- Gives a pool cleaner's plastic collar the inside thread for its hand nut. 40,000 a year.
- Datum: collar's top face; depths downward.
- Collar: seat 61.8 mm across at the mouth, 61.5 at a ledge 14.9 deep. Below the ledge the bore is 59.5 mm, with two opposite grooves, 61.2 mm across their floors and 13.2 mm wide, which flare to 21.5 at the ledge and end 31.9 deep. Each has a window 14 wide x 4.6 high, centred 29 deep.
- Nut: right-hand outside thread, 58 mm, pitch 3, root 55.4, two turns centred from 10.8 up to 4.8 deep. Its rim seats on the collar; its thread then starts 112 degrees anticlockwise from one window, seen from above. Below the thread a plain skirt, 55.4 mm across, reaches 24.8 deep.
- A unit 55.4 mm across must pass through.
- Pull on the nut 300 N, tightening included; torque 3 N m.
- Chlorinated water. Fitted by hand, without tools or glue.
- The moulder has no unscrewing cores.

The insert must turn 300 N and 3 N m into the collar without a full thread, which a straight core couldn't leave. I give it two teeth of 120 degrees, opposite each other, and mould it in ASA with two straight cores that meet on their crests. The crests are 55.9 mm apart, so the 55.4 mm unit passes.

The ring is 14 mm high and only about 1.5 mm thick, as seat and thread leave no more. Two arms, 13 mm wide and about 2.5 mm thick, hang from it between the teeth. They lie in the grooves, which take the torque, and end in hooks that overlap the windows' edges by 1.2 mm. Each hook carries 150 N on 15 mm², 10 MPa. Fillets of 4 mm spread the load from the arms into the thin ring. The nut draws the hooks up tight. A flat on the rim keeps the gate's stub clear of the seat.

CAD program (build123d, mm):

```python
"""Thread insert. The nut seats on the collar and draws the two hooks up tight in their windows; its skirt keeps them from springing back.
Z points up the collar's axis, and the collar's top face lies at Z = 192.5; the windows are on +X and -X."""

import math
from build123d import *

DRAFT = 0.6
PLAY = 0.25
GATE_FLAT = 0.45
CAGE_HALF = 37
TOP_S = 192
WINDOW_S = 163.5
WINDOW_H = 4.6
INSERT_S = 178
INSERT_R = 30.7
ARM_W = 13
ARM_ROOT = 2.3
ARM_FILLET = 4
HOOK_R = 31.8
THREAD_PITCH = 3
THREAD_DEPTH = 1.3
THREAD_FLANK = 15
TOOTH_T = 1.35
FLANK_GAP = 0.02
NUT_THREAD_R = 29
NUT_THREAD_S = 181.7
INSERT_TEETH = (90, 270)
INSERT_TOOTH_SPAN = 120
NUT_TURN = 22
TAN_DRAFT = math.tan(math.radians(DRAFT))


def outline(points, plane=Plane.XZ):
    """A closed sketch through the points; a point in a list of its own is the middle of an arc."""
    with BuildSketch(plane) as sketch:
        with BuildLine():
            ring = [*points, points[0]]
            for k, (a, b) in enumerate(zip(ring, ring[1:])):
                if isinstance(b, list):
                    ThreePointArc(a, b[0], ring[k + 2])
                elif not isinstance(a, list):
                    Line(a, b)
        make_face()
    return sketch.sketch


def tan(degrees):
    return math.tan(math.radians(degrees))


def helical_tooth(major, root, crest, level, start, span):
    """A length of right-hand thread between two radii; it starts at that level and angle, and is TOOTH_T thick at half the outside thread's depth."""
    half = lambda r: TOOTH_T / 2 + (r - major + THREAD_DEPTH / 2) * math.copysign(tan(THREAD_FLANK), root - crest)
    section = outline([(root, -half(root)), (crest, -half(crest)), (crest, half(crest)), (root, half(root))])
    with BuildPart() as tooth:
        with BuildLine() as path:
            Helix(THREAD_PITCH, THREAD_PITCH * span / 360, major)
        sweep(section, path.line, is_frenet=True)
    return tooth.part.moved(Pos(0, 0, level) * Rot(0, 0, start))


def tooth_levels(level, turn, angles):
    """Where inside teeth at those angles bear on the second turn of an outside thread that is turned so far against them."""
    return [level + TOOTH_T + FLANK_GAP + THREAD_PITCH * (1 + (angle - turn - 90) / 360) for angle in angles]


def inside_thread(major, levels, angles, span):
    return [helical_tooth(major, major + 2 * PLAY, major - THREAD_DEPTH + PLAY, level - THREAD_PITCH * span / 720, angle - span / 2, span) for level, angle in zip(levels, angles)]


INSERT_LEVELS = tooth_levels(NUT_THREAD_S, NUT_TURN, INSERT_TEETH)


def drafted(r, length):
    """The radius that a core of radius r has grown to after that length."""
    return r + length * TAN_DRAFT


INSERT_WAIST_S = (INSERT_S + ARM_ROOT + max(INSERT_LEVELS)) / 2
INSERT_BORE = [(NUT_THREAD_R + 0.7, TOP_S), (drafted(NUT_THREAD_R + PLAY, TOP_S - INSERT_WAIST_S), TOP_S - 0.6), (NUT_THREAD_R + PLAY, INSERT_WAIST_S), (drafted(NUT_THREAD_R + PLAY, INSERT_WAIST_S - INSERT_S), INSERT_S)]

low, high, back = WINDOW_S - WINDOW_H / 2 + 0.3, WINDOW_S + WINDOW_H / 2 - 0.05, NUT_THREAD_R - THREAD_DEPTH + PLAY
neck, root = INSERT_R - 0.15, INSERT_S + ARM_ROOT
with BuildPart() as arms:
    revolve(outline([(back, root - 0.6), (drafted(back, root - low), low), (neck - 0.2, low), (HOOK_R, WINDOW_S + 0.5), (HOOK_R, high), (neck, high), (neck, root), (back + 0.6, root)]), Axis.Z)
    # Fillets spread each arm's pull and the nut's torque into the thin ring
    with BuildSketch(Plane.YZ) as front:
        half = drafted(ARM_W / 2, INSERT_S - low)
        flank = [(ARM_W / 2, low), (half, INSERT_S), (half + ARM_FILLET + 0.2, INSERT_S), (half + ARM_FILLET + 0.2, root)]
        add(outline(flank + [(-y, s) for y, s in flank[::-1]], Plane.XY))
        fillet([front.vertices().sort_by_distance((way * half, INSERT_S, 0))[0] for way in (1, -1)], ARM_FILLET)
    extrude(amount=CAGE_HALF, both=True, mode=Mode.INTERSECT)
with BuildPart() as insert:
    revolve(outline([(INSERT_R, INSERT_S), (drafted(INSERT_R, TOP_S - INSERT_S), TOP_S)] + INSERT_BORE), Axis.Z)
    # A flat keeps the gate's stub clear of the collar
    ridge = INSERT_R + 0.1 - GATE_FLAT
    flat = [(0, ridge), (ARM_W, drafted(ridge, -ARM_W)), (0, 2 * ridge), (-ARM_W, drafted(ridge, -ARM_W))]
    extrude(outline(flat, Plane.XY), TOP_S, dir=(0, 0, 1), mode=Mode.SUBTRACT)
    add([arms.part, *inside_thread(NUT_THREAD_R, INSERT_LEVELS, INSERT_TEETH, INSERT_TOOTH_SPAN)])

result = insert.part
```
